A control board for 220 V has to be mounted on a 4 mm steel side wall, insulated from it. Zero is the board's centre on the wall; x runs to the rear, y up.

The board is 100 x 164 x 1.6, with 3.2 mm holes at x = −45 and 22, y = ±77. Its underside has soldered tails 2 mm long, and its front may stand up to 20 from the wall. The wall has 3.4 mm holes at x = −40 and 10, y = ±88, reached from outside. Terminal blocks are pushed on by hand along the board's rear edge: pins at x = 42, from y = −77 to 75. Use 2.9 x 13 tapping screws throughout.

You have from −66 to 60 in x and from −100 to 115 in y. The part must not feed a flame. We need 1,200 a year.

The part needs an insulating floor between board and steel, and many small posts, so it is a moulding: flame-retardant ABS, a tray 110 x 190 x 15 with walls and floor of 2 mm and 1° of draft.

Twelve posts, about 6 across, rise to the rim. Four take the wall's screws from behind and stand clear of the board's ends. Four take the board's screws. The last four stand under the rear edge at x = 47, without screws, so the board doesn't bend when the terminals are pushed on; they miss the soldered tails by over 1 mm.

The depth comes from the screws. Through the board, 13 mm leaves 11.4 in the post, and 15 holds that. It also puts the board's face at 16.6, and leaves 13 mm of air behind it. Each post is hollow right through, 2.4 at the ends and 2.2 in the middle, where the mould's two pins meet.

The model, in FreeCAD:

```python
"""Board tray."""

import math

import FreeCAD as App
import Part
from FreeCAD import Vector

TRAY_SIZE = (110, 190, 15)
TRAY_SCREWS = [Vector(y, z) for y in (-40, 10) for z in (-88, 88)]
BOARD_SCREWS = [Vector(y, z) for y in (-45, 22) for z in (-77, 77)]
BOARD_POSTS = [Vector(47, z) for z in (-60, -20, 20, 60)]  # they take the push as the terminals are plugged on


def rounded_rectangle(wide, high, radius, z):
    """A closed wire, centred on the Z axis."""
    x, y = wide / 2 - radius, high / 2 - radius
    corners = [
        Part.makeCircle(radius, Vector(cx, cy, z), Vector(0, 0, 1), start, start + 90)
        for cx, cy, start in ((x, y, 0), (-x, y, 90), (-x, -y, 180), (x, -y, 270))
    ]
    edges = []
    for corner, following in zip(corners, corners[1:] + corners[:1]):
        side = Part.makeLine(corner.Vertexes[-1].Point, following.Vertexes[0].Point)
        edges += [corner, side]
    return Part.Wire(edges)


def tapered_block(wide, high, radius, bottom, top, taper=1):
    """A rounded block, sized at its top and narrowing downwards by taper degrees a side."""
    inset = (top - bottom) * math.tan(math.radians(taper))
    return Part.makeLoft([
        rounded_rectangle(wide - 2 * inset, high - 2 * inset, radius - inset, bottom),
        rounded_rectangle(wide, high, radius, top),
    ], True, True)


wide, high, deep = TRAY_SIZE
tray = tapered_block(wide, high, 3.5, 0, deep)
tray = tray.makeFillet(2.5, [e for e in tray.Edges if e.CenterOfMass.z < 0.1])
tray = tray.cut(tapered_block(wide - 4, high - 4, 1.5, 2, deep))

posts = []
bores = []
for place in TRAY_SCREWS + BOARD_SCREWS + BOARD_POSTS:
    posts.append(Part.makeCone(3.05, 2.85, deep, place))
    bores.append(Part.makeCone(1.2, 1.1, deep / 2, place))
    bores.append(Part.makeCone(1.1, 1.2, deep / 2, place + Vector(0, 0, deep / 2)))
tray = tray.fuse(posts).removeSplitter().cut(bores)
tray = tray.makeFillet(0.6, [e for e in tray.Edges if 1.9 < e.CenterOfMass.z < 2.1])

result = tray
Part.show(result)
```
